A small camera is screwed to the side of a sensor housing on a water cannon, and its lead passes straight from one into the other. Keep water out of that joint.

From the centre of the lead's hole:
- The camera's mounting flat is 11.9 mm wide and extends at least 15 mm each way lengthwise; the housing's side is flat and larger.
- Two M3 screws, 9 mm each side of the centre, lengthwise. Their holes open into the housing, so they have to be sealed too.
- The lead's hole is 7 mm in both parts, and a plug 5.7 mm across must pass.
- The fitted gap is 0.8 mm.
- Splashes and condensation, no pressure. The joint is opened now and then for a new camera.
- 800 a year.

One flat seal round all three holes is simpler than three rings, and it can't be fitted in the wrong place. I cut it from 1 mm EPDM sheet, which withstands water and ageing. In the 0.8 mm gap it is squeezed by 20 %.

It is 28 × 12 mm with 2 mm corners, so it fills the width of the camera's flat. The lead's hole stays at 7 mm for the plug, and the screw holes are 3.4 mm.

The narrowest strip is beside the lead's hole, (12 − 7) / 2 = 2.5 mm. Between the holes 3.8 mm remains, and 3.3 mm at the ends. The two screws pull on either side of the lead's hole, so the pressure is even where it matters most.

CAD program (CadQuery, mm):

```python
"""Holder gasket."""

import cadquery as cq

CLEAR = {2: 2.4, 3: 3.4, 4: 4.5, 5: 5.5}  # clearance holes
SEAL_T = 1
HOLDER_SCREWS = (6, 24)
HOLDER_CABLE = 15
CAMERA_WAY = 7
HOLDER_GASKET = (28, 12, 2)  # length, width, corner: it seals round all three holes between holder and housing

length, width, corner = HOLDER_GASKET

result = (
    cq.Workplane("XY")
    .rect(length, width)
    .extrude(SEAL_T)
    .edges("|Z")
    .fillet(corner)
    .faces(">Z")
    .workplane(origin=(0, 0, SEAL_T))
    .hole(CAMERA_WAY)
    .faces(">Z")
    .workplane(origin=(0, 0, SEAL_T))
    .pushPoints([(z - HOLDER_CABLE, 0) for z in HOLDER_SCREWS])
    .hole(CLEAR[3])
)
```
